This part holds a flooded motor in the middle of a small ducted thruster. Datum: the shaft's axis and the duct's mouth; depths run inward.

- Duct: 78 mm bore, with four recesses on the diagonals, 8.3 mm wide, 14 mm deep and 42.5 mm out from the axis. A 2.9 mm tapping screw enters each radially at depth 8.5.
- Bushes: 8 mm outside, pressed in from both ends; their flanges seat at depths 0 and 35, and they must be in line.
- Stator: 12 mm bore, from depth 17 to 31.
- Nose cone: 40 mm across, its skirt 37 mm inside and 1.4 mm deep; two 2.9 mm tapping screws, 13.5 mm from the axis.
- The propeller's cup turns from depth 13 on.
- Three motor leads pass forward; water must flush the motor.
- 50 N thrust, 0.55 N m torque; little drag.
- 80 a year.

Hub, bearing tube and arms are one shape that no simple cut gives, so I have it sintered in PA12. Sintering holds about 0.2 mm either way, and two seats need more accuracy. The bush seat is reamed through in one pass to 7.97 mm, which puts both bushes in line with a light press. The stator's seat has only 0.1 mm of room in the stator's bore, and the magnets clear the stator by only 0.5 mm; so it is then turned to 11.9 mm on a mandrel in the reamed bore. The program draws both seats finished: the file for sintering must leave 0.5 mm on the diameter of each.

The hub is 40 mm across and ends at depth 12, 1 mm short of the propeller's cup. A step at its front enters the nose cone's skirt. The tube below is 11.9 mm outside, leaving room for adhesive in the stator's bore, and a shoulder sets the stator at depth 17.

Four arms of oval section, about 9 mm deep along the flow and 4 mm thick, cost little drag and are stiff against thrust. Each carries 12.5 N over 22 mm; even as a plain cantilever its root sees about 7 MPa, or 8 with the torque. They end in blocks 8 mm wide, which fit the recesses and take the screws.

Two 4.8 mm holes pass leads and flushing water.

CAD program (CadQuery, mm):

```python
"""Lift stator base."""

import cadquery as cq

PILOT = {2.2: 1.7, 2.9: 2.3}
THROAT, BODY, STATOR, NOSE_SCREW = 39, 20, 14, 13.5
ARM_ANGLES, ARM_W, ARM_TOP, ARM_LOW, ARM_SEAT = (45, 135, 225, 315), 8, -3, -14, 3.5
ARM_SCREW_Z = (ARM_TOP + ARM_LOW) / 2
HUB_L = 12
STEM_D = 12
STEM_END = -35
STACK_TOP = -17
BUSH_SEAT = 7.97  # reamed
SIDES = (-1, 1)


def foil(r, z, chord, thickness):
    """An elliptical arm section at radius r, its chord upright."""
    return cq.Wire.makeEllipse(chord / 2, thickness / 2, cq.Vector(r, 0, z), cq.Vector(1, 0, 0), cq.Vector(0, 0, 1))


seat = THROAT + ARM_SEAT - 0.1

# hub and stem, as (radius, z)
base = (
    cq.Workplane("XZ")
    .polyline([
        (BUSH_SEAT / 2, 0),
        (BODY - 1.7, 0),
        (BODY - 1.7, -1.5),
        (BODY, -1.5),
        (BODY, -HUB_L),
        (STEM_D / 2 + 1.5, -HUB_L),
        (STEM_D / 2 + 1.5, STACK_TOP),
        (STEM_D / 2 - 0.05, STACK_TOP),
        (STEM_D / 2 - 0.05, STEM_END + 0.4),
        (STEM_D / 2 - 0.45, STEM_END),
        (BUSH_SEAT / 2, STEM_END),
    ])
    .close()
    .revolve(360, (0, 0, 0), (0, 1, 0))
)

# one arm along +x, with its seat pad and screw hole
stations = ((BODY - 2, -7, 9.6, 4.4), (seat - 12, -8, 9, 4), (seat - 4, ARM_SCREW_Z, 10, 7.4))
pad = (
    cq.Workplane("XY")
    .box(4.4, ARM_W, ARM_TOP - ARM_LOW, centered=(True, True, False))
    .translate((seat - 2.2, 0, ARM_LOW))
)
screw = cq.Workplane("YZ", origin=(seat, 0, ARM_SCREW_Z)).circle(PILOT[2.9] / 2).extrude(-8.5)
arm = cq.Workplane(obj=cq.Solid.makeLoft([foil(*s) for s in stations], True)).union(pad).cut(screw)

for angle in ARM_ANGLES:
    base = base.union(arm.rotate((0, 0, 0), (0, 0, 1), angle))

nose_screws = (
    cq.Workplane("XY")
    .pushPoints([(s * NOSE_SCREW, 0) for s in SIDES])
    .circle(PILOT[2.9] / 2)
    .extrude(-10)
)
# for the leads, and to flush the motor
leads = (
    cq.Workplane("XY")
    .pushPoints([(0, s * (STATOR - 3)) for s in SIDES])
    .circle(4.8 / 2)
    .extrude(-HUB_L)
)

result = base.cut(nose_screws).cut(leads)
```
